Some customers order a pop-out trip indicator on their breaker; for all the others its 10 mm hole in the 3 mm plastic front cover has to be closed. The plug is pushed in by hand from the front, without tools or glue, and should stay in for the breaker's life but come out if an indicator is added later. A moving handle's slot begins 10 mm from the centre of the hole, so the head must keep clear of it. It carries no load and lives indoors; 1,000 a year.

Two sprung legs under a thin head do the job. The head is 12 mm across, which covers the hole by 1 mm all round and ends 4 mm short of the handle's slot, and it rises only 1.6 mm.

The legs are 5 mm wide and 1 mm thick in the middle, thinning toward their edges. Their 9.8 mm neck fits the hole, and barbs of 10.8 mm snap out behind the 3 mm wall. Each leg gives 0.4 mm on the way in, a strain of roughly 6% over so short a length, so I choose PA6, which stands that for a few fittings where a stiffer plastic would crack. The ends taper to 9.2 mm to find the hole.

It is moulded lying on its side, with the tool parting through the axis. The barbs then come free without slides, and the space between the legs has 2 degrees of draft that way. The gate sits on the head's rim.

The part in CadQuery (millimetres):

```python
"""Trip plug. Blanks the hole for a pop-out trip indicator."""

import cadquery as cq

COVER_WALL = 3

body = (
    cq.Workplane("XZ")
    .polyline([
        (0, 1.6), (5, 1.4), (6, 0.5), (6, 0), (4.9, 0), (4.9, -COVER_WALL),
        (5.4, -COVER_WALL - 0.1), (4.6, -6), (3.9, -6), (3.9, 0), (0, 0),
    ])
    .close()
    .revolve(360, (0, 0, 0), (0, 1, 0))
)

# two barbed legs are left
sides = cq.Workplane("XY").pushPoints([(0, -4.25), (0, 4.25)]).rect(12, 3.5).extrude(-6)
middle = cq.Workplane("XZ", origin=(0, 6, -3.5)).rect(8.2, 7).extrude(6, taper=2)

result = body.cut(sides).cut(middle).cut(middle.mirror("XZ"))
```
